A magnet stuck to the finger pad is driven sideways by fixed coils above it, and must slide there without tipping. This part goes round the magnet and keeps it level.

- Magnet: 5 (x, along the finger) × 8 (y) × 3 (z), edges chamfered 0.3. Datum: centre of its coil-side face.
- A flat low-friction film lies 0.15 mm above that face.
- Drive at the magnet's middle: 0.15 N along x, 0.11 N along y. The skin holds it 1.6 mm below that.
- Travel: 1.2 mm each way in x and y, 0.6 toward the skin.
- Fixed legs stand at x = −8.2 and x = 7.2. They meet a fixed surface 0.2 mm above the datum in inner corners rounded 1.6 and 1.0. A strap runs down both sides at y = ±7.0.
- It stays at least 0.4 mm short of the magnet's skin-side face.
- Moving mass counts: under 0.1 g.
- 100 a year.

Tipping is a matter of lever. The drive makes 0.15 × 1.6 = 0.24 N·mm, so I carry the contact outward on four arms whose tops are level with the magnet's face. Along x they span 10.8 mm and meet the film with about 0.05 N. At full travel they still clear the rounded corner at the nearer leg. Across, they span 10.2 mm, which leaves 0.7 mm to the strap.

Each arm is 2.6 mm wide and thickens from 0.7 at the tip into a gusset at the body. Tips are rounded 0.25 so that they don't dig into the film.

I print it in resin on its sliding face, which brings all four arms out in one plane. The body is 2.3 mm high with 0.4 mm walls, and the whole weighs about 0.05 g. The window goes straight through with 0.05 a side, so arms and magnet can lie on one flat plate while the glue cures. It flares by 0.25 on the skin side, where the magnet enters.

The model, in FreeCAD:

```python
"""Holder. Frame round the magnet, with four arms level with its coil-side face that keep it from tipping.

The window goes straight through: arms and magnet lie on one flat plate while the glue cures, whatever the magnet's height and edges."""

import FreeCAD as App
import Part
from FreeCAD import Vector

MAGNET_L = 5.0
MAGNET_W = 8.0
HOLDER_WALL, HOLDER_H = 0.4, 2.3
HOLDER_FIT, HOLDER_MOUTH = 0.05, 0.25  # room a side round the magnet, and the lead-in
ARM_SPAN, ARM_W, ARM_TIP, ARM_KNEE, ARM_GUSSET, ARM_R = 10.8, 2.6, 0.7, 1.0, 0.9, 0.25
CROSS_SPAN = 10.2  # at full travel the arms across the finger stay 0.7 short of the strap

inner = [size + 2 * HOLDER_FIT for size in (MAGNET_L, MAGNET_W)]
outer = [size + 2 * HOLDER_WALL for size in inner]

holder = Part.makeBox(*outer, HOLDER_H, Vector(-outer[0] / 2, -outer[1] / 2, -HOLDER_H))
uprights = [e for e in holder.Edges if abs(e.CenterOfMass.z + HOLDER_H / 2) < 0.01]
holder = holder.makeFillet(ARM_R, uprights)

for angle, size, span in zip((0, 90), outer, (ARM_SPAN, CROSS_SPAN)):
    root, tip = size / 2, span / 2
    knee = root + min(ARM_GUSSET, (tip - root) / 2)
    half = [(tip, 0), (tip, -ARM_TIP), (knee, -ARM_KNEE), (root, -HOLDER_H + HOLDER_WALL / 2)]
    points = [Vector(x, -ARM_W / 2, z) for x, z in half[::-1] + [(-x, z) for x, z in half]]
    arms = Part.Face(Part.makePolygon(points + points[:1])).extrude(Vector(0, ARM_W, 0))
    # the edges across the arms are centred on y = 0
    corners = [e for e in arms.Edges
               if abs(e.CenterOfMass.y) < 0.01 and abs(e.CenterOfMass.x) > root + 0.1]
    arms = arms.makeFillet(ARM_R, corners)
    arms = arms.rotated(Vector(0, 0, 0), Vector(0, 0, 1), angle)
    holder = holder.fuse(arms).removeSplitter()

sections = []
for depth, grow in ((0, 0), (HOLDER_H - 2 * HOLDER_MOUTH, 0), (HOLDER_H, HOLDER_MOUTH)):
    x, y = [size / 2 + grow for size in inner]
    sections.append(Part.makePolygon([
        Vector(-x, -y, -depth),
        Vector(x, -y, -depth),
        Vector(x, y, -depth),
        Vector(-x, y, -depth),
        Vector(-x, -y, -depth),
    ]))
window = Part.makeLoft(sections, True, True)

result = holder.cut(window)
Part.show(result)
```
